Two flowmeters in a machine's console have water hoses that run close to its electrics. A burst hose must not wet them. Datum: x from the middle, y rearward from the shelf's front edge, z from its top.

- Hoses run from the meters (x -314 and -290, y -119, z 41 to 121) to a shelf opening, 100 x 90, centred at x -295, y 53. Caught water should leave there.
- The computer's front is at y 118, from x -306 to -74; other electrics lie further right.
- M4 threads in the shelf: x -230, y 20 and 96.
- To step over: the shelf's upturned edge, z 14 at y 0; a wall's sill, z 31 at y -67.
- Console sheet at y -157.5. Gauges above the meters reach down to z 188 and back to y -117; their hoses rise beside a rail at x -355 and need 25 mm there.
- 120 a year.

Water can spray right, back and up, so the hood has three walls and leaves the hoses' side open. One blank of 1.5 mm sheet gives them: a side wall at x -218, a back 128 wide just ahead of the computer, and a roof 108 wide at z 183. The roof ends 29 mm short of the rail, where the gauge hoses rise.

A 20 mm foot takes the two screws. Behind the shelf's edge the walls stand round the shelf opening, so what they catch there runs down through it. The lower edge steps up to clear the shelf's edge by 2 mm and the wall's sill by 3. Those gaps, the 6 mm between the shelf's edge and the foot, the 3.5 mm from the side wall and the roof to the console, the foot, the back's lower edge and the bent corners are sealed with silicone.

By themselves, the front 154 mm of the side wall, and any leak at the meters, would drip into the console and behind the sill instead. So a second blank of 1.5 mm sheet makes a tray under the hoses, cut out round the meters and spot-welded to the side wall. Only 4 mm lie between the sill and the meters' lower ports, so the tray is level: it passes 1.5 mm over the sill, 1 mm inside the sill's rounded corner and 1 mm under the ports. A few drops stay on it and dry.

The tray's edges turn up 15 mm, all but two. The rear one turns down behind the shelf's edge, so water leaves there for the opening, and a burst hose can't spray forward under the tray. The one below the ports stays flat, and silicone seals it to the meters' bracket, with the ports' holes in that bracket: 10 L/min would stand about 10 mm deep on their way over the rear edge. Silicone also seals the tray to the side wall and the console.

The roof runs right up to the console, 5 mm under the gauges. With its front 43 mm cut away, the hood could be lowered past the gauges straight into its place, but the hoses' ends would lie 8 mm ahead of the roof, where a leak can spray up and over the side wall. So the hood is lowered 40 mm further back, where the roof clears the gauges by 3 mm, and then pushed forward. The silicone toward the console and the meters' bracket is laid on them first, the rest once the hood is in. The computer would be in the way, so whoever plans the assembly is asked to leave it loose and unplugged, 40 mm further back, until the hood is screwed down and sealed.

The hood gets wet only in a fault, so galvanised sheet without paint is enough and cheap.

The model, in build123d:

```python
"""Splash hood. Parts the flowmeters and their hoses from the electrics. It is bedded in silicone, and what it catches runs down the shelf opening.
The result's origin is the brief's x -218, y 110, z 0, with the axes the same way. The sizes below count from the cabinet: y is 452 more than the brief's, and z 1292 more."""

import math
from build123d import *

RIGHT = (1, 0, 0)
REAR = (0, 1, 0)
DOWN = (0, 0, -1)
UP = (0, 0, 1)
CUT = Mode.SUBTRACT
CLEAR = {3: 3.4, 4: 4.5, 5: 5.5, 6: 6.6, 8: 9, 10: 11, 12: 13.5}
COUNTERBORE = {3: 6.5, 4: 8, 5: 10, 6: 11, 8: 15, 10: 18, 12: 20}
SHEET, THICK_SHEET = 1.5, 2
TOWER_FACE_Y = 385
CONSOLE_Y = 293
CONSOLE_Z = 1281
TUBE_WALL = 3
SHELF_Z = 1290
SHELF_TOP = SHELF_Z + THICK_SHEET
FILM_FRAME_T = 1.2
CLAMP_H = FILM_FRAME_T + 1
CLAMP_PIVOT = 4
WAVE_H = 0.8
GEAR_YS = (460, 920)
SPLASH_X, SPLASH_YS, SPLASH_TOP, SPLASH_FOOT, SPLASH_BACK, SPLASH_ROOF = -218, (298, 562), 1475, 20, 128, 108
SPLASH_TRAY_XS, SPLASH_TRAY_H, SPLASH_TRAY_R = (-322.5, -274), 15, 3  # the tray's left edge and the one beside the meters; its bends pass the sill's rounded corner


def place(origin, z=UP, x=None):
    """A place with its z along a way; y points up where z lies level."""
    return Location(Plane(origin, x_dir=x or (RIGHT if z in (UP, DOWN) else Vector(UP).cross(Vector(z))), z_dir=z))


def point(at, *local):
    return tuple((at * Pos(*local)).position)


def heading(at, way):
    return tuple(round(v, 9) + 0 for v in (at * Pos(*way)).position - at.position)


def oblong(a, b):
    return [(a[0], b[0]), (a[1], b[0]), (a[1], b[1]), (a[0], b[1])]


SPLASH_HOOD = Pos(SPLASH_X, SPLASH_YS[1], SHELF_TOP)


class Bolts:
    """Like screws at one joint. The spots lie on the face of the tapped piece, way points into it, grip is what the heads clamp."""
    KINDS = {"Cap": "ISO4762", "Button": "ISO7380", "Shoulder": f"low-head shoulder screw {CLAMP_PIVOT} x {CLAMP_H + WAVE_H:g},"}
    every, count = [], {}

    def __init__(self, head, d, length, grip, way, spots, on=(Location(),)):
        self.head, self.d, self.length, self.grip, self.way = head, d, length, grip, heading(on[0], way)
        self.piece, self.standard = f"{head} screw M{d}x{length}", f"{self.KINDS[head]} M{d}x{length}"
        self.out = tuple(0 - v for v in self.way)
        self.faces = [place(point(at, *spot), self.out) for at in on for spot in spots]
        self.count.setdefault(self.piece, 0)
        self.copies = [f"{self.piece}-{self.count[self.piece] + k + 1}" for k in range(len(self.faces))]
        self.count[self.piece] += len(self.faces)
        self.nut, self.nuts = None, {}
        self.every.append(self)

    def into(self, nut, wall, *holders):
        """A wall thinner than the screw's diameter carries nuts. The holders share them in turn."""
        self.nut, self.wall = nut, wall
        self.count.setdefault(nut, 0)
        self.nuts = {f"{nut}-{self.count[nut] + k + 1}": holders[k * len(holders) // len(self.faces)] for k in range(len(self.faces))}
        self.count[nut] += len(self.faces)
        return self

    def in_tube(self, *tubes):
        return self.into(f"Rivet nut M{self.d}", TUBE_WALL, *tubes)

    def in_sheet(self, *sheets, t=THICK_SHEET):
        return self.into("Clinch nut", t, *sheets)

    def in_stainless(self, *sheets, t=THICK_SHEET):
        return self.into("Stainless clinch nut", t, *sheets)


SPLASH_BOLTS = Bolts("Button", 4, 8, SHEET, DOWN, [(-12, y, 0) for y in (-90, -14)], [SPLASH_HOOD]).in_sheet("Shelf-1")
WAY = {"x": Vector(RIGHT), "y": Vector(REAR), "z": Vector(UP)}


def across(axis, at):
    return {"x": Plane.YZ.offset(at), "y": Plane.XZ.offset(-at), "z": Plane.XY.offset(at)}[axis]


def strip(line, t, r):
    """The section of a bent sheet: the metal lies left of the line, r is the inside radius."""
    line = [Vector(*p) for p in line]
    ways = [(b - a).normalized() for a, b in zip(line, line[1:])]
    lefts = [Vector(-w.Y, w.X) for w in ways]
    edges = [Edge.make_line(line[k], line[k] + lefts[k] * t) for k in (0, -1)]
    for off in (0, t):
        here = line[0] + lefts[0] * off
        for k, (a, b) in enumerate(zip(ways, ways[1:])):
            turn = math.atan2(a.cross(b).Z, a.dot(b))
            back = (r + t * (turn > 0)) * math.tan(abs(turn) / 2)
            start, end = line[k + 1] - a * back + lefts[k] * off, line[k + 1] + b * back + lefts[k + 1] * off
            edges += [Edge.make_line(here, start)] if (start - here).length > 1e-6 else []
            edges.append(Edge.make_tangent_arc(start, a, end))
            here = end
        edges.append(Edge.make_line(here, line[-1] + lefts[-1] * off))
    return Face(Wire.combine(edges)[0])


def bent(axis, ends, line, t=SHEET, r=None):
    """A sheet whose bends all run along one axis."""
    extrude(across(axis, min(ends)) * strip(line, t, r or t), max(ends) - min(ends), dir=WAY[axis])


def panel(axis, at, side, outline, flanges, t=SHEET, r=None, short=None):
    """A sheet with its outer face at a station and square flanges toward a side. flanges: {edge: outside height, or (height, return lip)};
    short: {edge: how far the flange stops short of the edge's start and end}. Corners between two flanges close to 0.2."""
    r, short, plane, inward = r or t, short or {}, across(axis, at), WAY[axis] * side
    tips = [plane.from_local_coords(p) for p in outline]
    count = len(tips)
    ways = [(tips[(k + 1) % count] - tips[k]).normalized() for k in range(count)]
    normal = sum((tips[k - 1].cross(tips[k]) for k in range(count)), Vector()).normalized()
    ins, backs = [normal.cross(w) for w in ways], [(r + t) * (k in flanges) for k in range(count)]
    flat = [tips[k] + ways[k] * (backs[k - 1] / ways[k].dot(ins[k - 1])) + ways[k - 1] * (backs[k] / ways[k - 1].dot(ins[k])) for k in range(count)]
    extrude(Face(Wire.make_polygon(flat)), t, dir=inward)
    for k, legs in flanges.items():
        high, lip = legs if isinstance(legs, tuple) else (legs, 0)
        first, last = short.get(k, (0, 0))
        start, length = flat[k] - ins[k] * (r + t) + ways[k] * first, (flat[(k + 1) % count] - flat[k]).length - first - last
        section = Plane(start, x_dir=-ins[k], z_dir=inward.cross(ins[k]))
        extrude(section * strip([(-r - t, 0), (0, 0), (0, high)] + [(-lip, high)] * bool(lip), t, r), length, dir=ways[k])
        for other, stops, root, way in (((k - 1) % count, first, start, -ways[k]), ((k + 1) % count, last, start + ways[k] * length, ways[k])):
            turn = round(ways[k].get_angle(ways[other]), 3)
            if other in flanges and (turn < 90 or other not in short and not stops):
                wing = [root + ins[k] * a + inward * b for a, b in oblong((0, t), (r + t, high - (r + t) * bool(lip)))]
                extrude(Face(Wire.make_polygon(wing)), r + t if k % 2 and turn == 90 else stops + r * math.tan(math.radians(turn / 2)) - 0.2, dir=way)


def drilled(piece, bolts, places, d, ends, countersink=0):
    """Holes at those screws of a joint that meet the piece; ends run from the joint's face toward the heads."""
    box = piece.part.bounding_box(optimal=False)
    near = lambda p: all(lo - 8 <= v <= hi + 8 for lo, v, hi in zip(box.min, p, box.max))
    spots = {tuple(round(v, 2) + 0 for v in spot.position): spot for at in places or [Location()] for face in bolts.faces if near((spot := at.inverse() * face).position)}
    if spots:
        with Locations(*[spot * Pos(0, 0, sum(ends) / 2) for spot in spots.values()]):
            Cylinder(d / 2, ends[1] - ends[0], mode=CUT)
        if countersink:
            with Locations(*spots.values()):
                Cone(d / 2, countersink / 2, (countersink - d) / 2, align=(Align.CENTER, Align.CENTER, Align.MAX), mode=CUT)


def cleared(piece, joints, *places, sunk=0):
    """Clearance holes, with counterbores that run up to sunk above the heads' seats."""
    for bolts in joints:
        drilled(piece, bolts, places, CLEAR[bolts.d], (0, bolts.grip))
        if sunk:
            drilled(piece, bolts, places, COUNTERBORE[bolts.d], (bolts.grip, bolts.grip + sunk))


def about(built, datum):
    """A piece that is laid out on the cabinet's sizes, with its own datum as origin."""
    with BuildPart() as piece:
        add(datum.inverse() * built.part)
    return piece.part


(front, back), window, lip, step, toe = SPLASH_YS, CONSOLE_Z + 45, SHELF_Z + 18, TOWER_FACE_Y + 5, GEAR_YS[0]
outline = [(toe, SHELF_TOP), (back, SHELF_TOP), (back, SPLASH_TOP), (front, SPLASH_TOP), (front, window), (step, window), (step, lip), (toe, lip)]
(left, beside), right, bend = SPLASH_TRAY_XS, SPLASH_X - SHEET, SPLASH_TRAY_R + SHEET
floor, ports, end = CONSOLE_Z + 43.5, CONSOLE_Y + 28, toe - 5  # between sill and ports; behind the meters' bracket; past the shelf's edge
tray = [(left, ports), (beside, ports), (beside, front), (right, front), (right, end), (left, end)]
with BuildPart() as sheet:
    panel("x", SPLASH_X, -1, outline, {0: SPLASH_FOOT, 1: SPLASH_BACK, 2: SPLASH_ROOF})
    panel("z", floor, 1, tray, dict.fromkeys((1, 2, 3, 5), SPLASH_TRAY_H), r=SPLASH_TRAY_R)  # the tray, spot-welded to the side wall
    bent("x", (left + bend, right - bend), [(end, floor), (toe - 3, floor), (toe - 3, SHELF_TOP + 4)])  # its rear edge turns down behind the shelf's edge
    cleared(sheet, [SPLASH_BOLTS])

result = about(sheet, SPLASH_HOOD)
```
